This shaft carries the wrist's bending drive through a robot's forearm, at up to 16 N·m and 2,200 rpm, and a second shaft 12 mm thick turns inside it. Along the roll axis, the driving gear's splined hub (23 teeth, module 1, 25°) ends at x = 160 mm and the driven gear's hub (27 teeth, module 0.8, 25°) begins at x = 947; a lip seal for 25 mm runs on the shaft near x = 290, an O-ring for the same diameter seals at x = 940, and a 12 × 18 × 4 bearing for the inner shaft sits at x = 364. It is slid in from behind, front end first, through the lip seal, which must not be cut; 1,000 a year.

A shaft inside a shaft means a tube. Drawn 42CrMo4 tube, 25.5 mm outside and 17.5 mm inside, comes quenched and tempered, so only its ends need turning and hobbing. Its surface is ground to 25 mm for the seal. Tempered steel has only some 30 HRC, and a lip wants a track of 45 or more, so the finished shaft is nitrided with its bore plugged, and the track polished.

The front spline is 23.2 mm across and passes the 25 mm lip without touching it. Behind it the shaft rises to full size over 3.5 mm, a slope of 14° that lifts the lip gently. The slope ends at x = 943, so the O-ring at 940 sits on plain tube.

A neck beside each spline lets the hob run out. The front one is the weakest place, 19.5 mm over a 17.5 mm bore, and sees about 31 MPa of shear at 16 N·m. The shoulders leave 0.5 mm of float at each hub. From the back the bore is reamed to 18 mm as far as x = 372, for the inner shaft's bearing.

The model, in CadQuery:

```python
"""B shaft. It lies along z, and its z is the brief's x on the roll axis."""

import math
import cadquery as cq


def polar(radius, angle):
    return radius * math.cos(math.radians(angle)), radius * math.sin(math.radians(angle))


class Teeth:
    def __init__(self, module, count, angle=20, backlash=0.06):
        self.module = module
        self.count = count
        self.angle = angle
        self.backlash = backlash  # each tooth is thinned by this

    @property
    def tip(self):
        return self.module * (self.count / 2 + 1)

    @property
    def root(self):
        return self.module * (self.count / 2 - 1.25)


FOREARM = 1025
LEAD_IN = 0.5
B_SPLINE = Teeth(1, 23, 25, 0.08)
B_FRONT_SPLINE = Teeth(0.8, 27, 25, 0.08)


def half_tooth(teeth, radius):
    """Half the angle, in degrees, that an involute tooth takes at a radius."""
    angle = math.radians(teeth.angle)
    pitch = teeth.module * teeth.count / 2
    there = math.acos(min(1, pitch * math.cos(angle) / radius))
    return math.degrees(math.pi / 2 / teeth.count - teeth.backlash / 2 / pitch + math.tan(angle) - angle - math.tan(there) + there)


def tooth_outline(sketch, teeth):
    """A tooth lies on +x, and runs on a little past the tip."""
    step = 180 / teeth.count
    foot = max(teeth.root, teeth.module * teeth.count / 2 * math.cos(math.radians(teeth.angle)))
    radii = (teeth.root, foot, (foot + teeth.tip) / 2, teeth.tip + 0.1)
    for k in range(teeth.count):
        rising, falling = ([polar(r, 2 * step * k + side * half_tooth(teeth, r)) for r in radii] for side in (-1, 1))
        sketch = sketch.lineTo(*rising[0]) if k else sketch.moveTo(*rising[0])
        if foot > teeth.root:
            sketch = sketch.lineTo(*rising[1])
        sketch = sketch.threePointArc(rising[2], rising[3]).lineTo(*falling[3]).threePointArc(falling[2], falling[1])
        if foot > teeth.root:
            sketch = sketch.lineTo(*falling[0])
    return sketch.close()


def tooth_gaps(teeth, start, end):
    """Involute gaps along z."""
    rim = cq.Workplane("XY", origin=(0, 0, start)).circle(teeth.tip + 0.4)
    return tooth_outline(rim, teeth).extrude(end - start)


B_HUB = (117, 160)
B_MITRE_HUB = (22.5, 78)
B_SHAFT_SPLINES = [(134, 149), (FOREARM - 67, FOREARM - 54)]


def necks(splines, ends, hubs):
    """A neck lets the hob run out between each spline and the shoulder that faces its hub."""
    back, front = (round(2 * spline.root - 0.1, 1) for spline in splines)
    return [(back, ends[0][1], hubs[0] + END_FLOAT), (front, hubs[1] - END_FLOAT, ends[1][0])]


B_SHAFT_BORE, END_FLOAT = 17.5, 0.5  # the long shafts float between their hubs
STEADY = 364  # a sealed ball bearing here keeps the inner shaft from whirling in this one, and the grease from running between them
STEADY_SEAT = (18, B_SHAFT_SPLINES[0][0], STEADY + 8)
B_SHAFT_TEETH = (B_SPLINE, B_FRONT_SPLINE)
B_SHAFT_NECKS = necks(B_SHAFT_TEETH, B_SHAFT_SPLINES, (B_HUB[1], FOREARM - B_MITRE_HUB[1]))
B_SHAFT_RAMP = [(B_SPLINE.tip, B_SHAFT_NECKS[1][1] - 3.5), (B_FRONT_SPLINE.tip, B_SHAFT_NECKS[1][1])]  # lifts the seal's lip onto the shaft at under 15 degrees

back, front = B_SHAFT_SPLINES[0][0], B_SHAFT_SPLINES[1][1]
seat, bore = STEADY_SEAT[0] / 2, B_SHAFT_BORE / 2
B_SHAFT_PROFILE = [
    (B_SPLINE.tip - LEAD_IN, back),
    (B_SPLINE.tip, back + LEAD_IN),
    *B_SHAFT_RAMP,
    (B_FRONT_SPLINE.tip, front - LEAD_IN),
    (B_FRONT_SPLINE.tip - LEAD_IN, front),
    (bore + LEAD_IN, front),
    (bore, front - LEAD_IN),
    (bore, STEADY_SEAT[2]),
    (seat, STEADY_SEAT[2]),
    (seat, back + LEAD_IN),
    (seat + LEAD_IN, back),
]

shaft = cq.Workplane("XZ").polyline(B_SHAFT_PROFILE).close().revolve(360, (0, 0, 0), (0, 1, 0))

for d, start, end in B_SHAFT_NECKS:
    shaft = shaft.cut(cq.Workplane("XY", origin=(0, 0, start)).circle(d / 2 + 4).circle(d / 2).extrude(end - start))

for spline, (start, end) in zip(B_SHAFT_TEETH, B_SHAFT_SPLINES):
    shaft = shaft.cut(tooth_gaps(spline, start, end))

result = shaft
```
